Inside a servo motor's rear cover, at about 100 °C, this piece holds an encoder's lamp and circuit board in place around a turning glass disc; 60,000 a year. Measured rearward from the bracket face it stands on (x right, y up, seen from the rear), the bracket offers a 24 mm bore, a 3 mm hole at y 19.5 mm, M3 threads at x ±29 mm and a rim of 70 mm inside diameter. A hub up to 20 mm wide is already on the shaft when the piece is fitted, and its M3 set screw, 4.5 mm up at 135°, must stay within reach; the disc, 36 mm across, follows and runs from 8.2 to 9.2 mm; the TO-46 lamp (flange up to 5.84 mm, tab up to 1.17 mm wide) shines rearward at x 15 mm with its flange at 3 mm; the 51 mm board lies at 11.4 mm on three 2.2 mm tapping screws at 22.4 mm radius, 60° and each 120° on.

Board and lamp must keep their places at 100 °C, so I mould the base in PPS with 40% glass, a stiff resin that stands the heat.

A pilot of 23.9 mm centres it in the bracket and a peg clocks it. Its bore is 21 mm, which passes over the 20 mm hub. The floor is 2 mm thick and has two ears for the M3 screws; over the ears it is 66 mm long and clears the rim.

Three posts of 5.2 mm carry the board at 11.4 mm. They stand 1.9 mm clear of the disc's edge. A wall round the outside stiffens them, and a 6 mm window in it at 135° lets a key reach the hub's set screw.

The lamp drops into a well of 5.95 mm bore, wide enough for the largest flange. The well is slit for the tab and for the leads. All of it draws straight from a two-part mould.

CAD program (CadQuery, mm):

```python
"""Encoder base."""

import math
import cadquery as cq

COVER_AT = 95
DRAFT = 1
ENCODER_PILOT_D = 24
EAR_R = 29
BASE_PEG_Y = 19.5
BASE_PEG_HOLE = 3
M3_HOLE = 3.4
KEY_ANGLE = 135
DISC_T = 1
DISC_AT = 103.2
TRACK_R = 15
DISC_GAP = 0.2
SLIT_T = 0.5
RECEIVER_T = 1.5
ENCODER_BOARD_AT = DISC_AT + DISC_T + DISC_GAP + SLIT_T + RECEIVER_T
ENCODER_D, BASE_WALL, BASE_H = 51, 2, ENCODER_BOARD_AT - COVER_AT
BASE_PILOT_H, BASE_PILOT_BORE, EAR_W, KEY_WINDOW_W = 1.5, 21, 8, 6
POST_R, POST_ANGLE, POST_D = 22.4, 60, 5.2
TAPPING_LENGTH = 6.5
TAPPING_PILOT = 1.8
LAMP_SEAT = 3
LAMP_WELL_D = 8.6
LAMP_WELL_H = 6
LAMP_TAB = 1
LAMP_TAB_ANGLE = 135
LAMP_BORE = 5.95
LAMP_LEAD_PITCH = 2.54


def polar(r, angle):
    return r * math.cos(math.radians(angle)), r * math.sin(math.radians(angle))


POST_POINTS = [polar(POST_R, POST_ANGLE + 120 * k) for k in range(3)]
EAR_POINTS = [(EAR_R, 0), (-EAR_R, 0)]
BASE_PEG_POINT = (0, BASE_PEG_Y)


def level(z):
    return cq.Workplane("XY").workplane(offset=z)


def half_section(*points):
    """A profile of (radius, z) points, to revolve about z."""
    return cq.Workplane("XZ").polyline(points).close()


def discs(points, d, z):
    return level(z).pushPoints(points).circle(d / 2)


# floor with two ears, and the pilot and peg that centre and clock it in the bracket
ears = cq.Sketch().rect(2 * EAR_R + EAR_W, EAR_W).vertices().fillet(2.5)
base = (
    discs([(0, 0)], ENCODER_D, 0).extrude(BASE_WALL, taper=DRAFT)
    .union(level(0).placeSketch(ears).extrude(BASE_WALL, taper=DRAFT))
    .union(discs([(0, 0)], ENCODER_PILOT_D - 0.1, 0).extrude(-BASE_PILOT_H, taper=DRAFT))
    .union(discs([BASE_PEG_POINT], BASE_PEG_HOLE - 0.1, 0).extrude(-BASE_PILOT_H, taper=DRAFT))
    .faces("<Z").edges().chamfer(0.3)
    .cut(discs([(0, 0)], BASE_PILOT_BORE, BASE_WALL).extrude(-BASE_WALL - BASE_PILOT_H, taper=DRAFT))
    .cut(discs(EAR_POINTS, M3_HOLE, 0).extrude(BASE_WALL))
)

# wall and posts that carry the board, with a window through which the hub is freed for repair
lean = (BASE_H - BASE_WALL) * math.tan(math.radians(DRAFT))
outside, inside = ENCODER_D / 2 - 0.2, ENCODER_D / 2 - 0.2 - BASE_WALL
wall = half_section(
    (inside, BASE_WALL), (outside, BASE_WALL), (outside - lean, BASE_H), (inside + lean, BASE_H)
).revolve(360, (0, 0, 0), (0, 1, 0))
window = (
    level(BASE_H)
    .transformed(offset=(*polar(outside - BASE_WALL / 2, KEY_ANGLE), 0), rotate=(0, 0, KEY_ANGLE))
    .rect(3 * BASE_WALL, KEY_WINDOW_W)
    .extrude(BASE_WALL - BASE_H, taper=DRAFT)
)
base = (
    base.union(wall)
    .union(discs(POST_POINTS, POST_D, BASE_WALL).extrude(BASE_H - BASE_WALL, taper=DRAFT))
    .cut(discs(POST_POINTS, TAPPING_PILOT, BASE_H).extrude(-TAPPING_LENGTH, taper=DRAFT / 2))
    .cut(window)
)

# the lamp's well takes its flange, and is slit for its leads and its tab
lead_slit = (
    level(LAMP_WELL_H)
    .center(TRACK_R - 1, 0)
    .rect(6, LAMP_LEAD_PITCH + 1.1, centered=(False, True))
    .extrude(BASE_WALL - LAMP_WELL_H, taper=DRAFT)
)
tab_slit = (
    level(LAMP_WELL_H)
    .transformed(offset=(TRACK_R, 0, 0), rotate=(0, 0, LAMP_TAB_ANGLE))
    .rect(LAMP_BORE, 1.5 * LAMP_TAB, centered=(False, True))
    .extrude(LAMP_SEAT - LAMP_WELL_H, taper=DRAFT)
)
base = (
    base.union(discs([(TRACK_R, 0)], LAMP_WELL_D, BASE_WALL).extrude(LAMP_WELL_H - BASE_WALL, taper=DRAFT))
    .cut(discs([(TRACK_R, 0)], LAMP_BORE, LAMP_WELL_H).extrude(LAMP_SEAT - LAMP_WELL_H, taper=DRAFT / 2))
    .cut(lead_slit)
    .cut(tab_slit)
)

result = base
```
